- Task: the upper pivot of a small door on a 3D printer's electronics box. One screw must hold it, and it must go on and off sideways, together with the door and the lower hinge.
- Datum: the door's vertical axis, at the hinge's lower end; x toward the side that the door closes, y into the box, z up.
- Door: its 9 mm knuckle ends at z = -0.6 and takes 11.4 mm of a 4 x 20 mm steel dowel. The door weighs under 100 g and must open by 90 degrees.
- Box: a tab with its face at y = -3.5 and an M3 thread at x = -2.5, z = 13. The tab starts at z = 8.3 and its outer edge is at x = 2.2. The box's front wall, 4 mm thick from y = -6.5, ends at x = -9.5.
- Outlines to keep flush: box side at x = 4.5, box top at z = 29, frame upright's face at y = -6.5. The upright ends at x = -7.5, so the screw's head has room beside it.
- Opened for service only; 100 a year.

With so light a door, stiffness hardly counts. What matters is a true axis and a hinge that can't swivel on its single screw.

The leaf is 3 mm thick and fills the depth between the plane of the upright's face and the tab. Along its outer side runs a 2 mm edge that reaches past the tab's edge with 0.3 mm of play. This edge closes the box's corner. It can't keep the axis true, as its play would let the leaf turn about the screw by 1 degree one way and 3.7 the other. That is done by the leaf's inner edge, 29 mm long, which lies against the end of the box's front wall and is held there while the screw is tightened.

The knuckle is 9 mm across, like the door's, and only 8 mm long, so it ends just below the tab. Its hole is reamed to 3.97 mm and holds the dowel by a light press, with 2.5 mm of wall around it. The dowel turns in the door, not here. With the tab only 0.3 mm above the knuckle, the hinge can't be lifted off the door in place. So the door goes in from the side with both hinges on it, and comes out the same way once both their screws are removed.

It is printed solid in ABS, with the leaf flat on the printer's bed.

The part in CadQuery (millimetres):

```python
"""Upper hinge, in the box's coordinates: the door's axis is at x = 22.5, y = 6.5, and the hinge's lower end at z = 86."""

import cadquery as cq

M3_CLEAR = 3.4
TIGHT = 0.03
DOWEL_D = 4
DOWEL_IN = 8
BOX_HALF = 27
BOX_H = 115
BOX_WALL = 2
FIXING_X = (-22.5, 20)
FIXING_Z = (4.5, 99)
KNUCKLE_Z = (28, 86)
HINGE_X = 22.5
HINGE_Y = 6.5
HINGE_R = 4.5
HINGE_IN = 13
HINGE_T = 3
HINGE_BACK = HINGE_Y + HINGE_R

near = KNUCKLE_Z[1]
far = BOX_H
screw = FIXING_Z[1]

w = BOX_HALF
dowel = DOWEL_D - TIGHT
lead = 0.3

# The leaf and its knuckle
leaf = (
    cq.Workplane("XY", origin=(0, 0, near))
    .moveTo(HINGE_IN, 0)
    .lineTo(w, 0)
    .lineTo(w, HINGE_Y)
    .threePointArc((HINGE_X, HINGE_BACK), (HINGE_X - HINGE_R, HINGE_Y))
    .lineTo(HINGE_X - HINGE_R, HINGE_T)
    .lineTo(HINGE_IN, HINGE_T)
    .close()
    .extrude(far - near)
)

# Above the knuckle, only the plate and the side wall remain
leaf = leaf.cut(
    cq.Workplane("XY", origin=(HINGE_IN, HINGE_T, near + DOWEL_IN)).box(
        w - BOX_WALL - HINGE_IN,
        HINGE_BACK - HINGE_T,
        far - near - DOWEL_IN,
        centered=False,
    )
)

# The dowel's hole, with a lead-in chamfer, and the fixing screw's hole
leaf = (
    leaf.faces("<Z")
    .workplane(origin=(HINGE_X, HINGE_Y, near))
    .cskHole(dowel, dowel + 2 * lead, 90, DOWEL_IN)
    .faces("<Y")
    .workplane(origin=(FIXING_X[1], 0, screw))
    .hole(M3_CLEAR, HINGE_T)
)

result = leaf
```
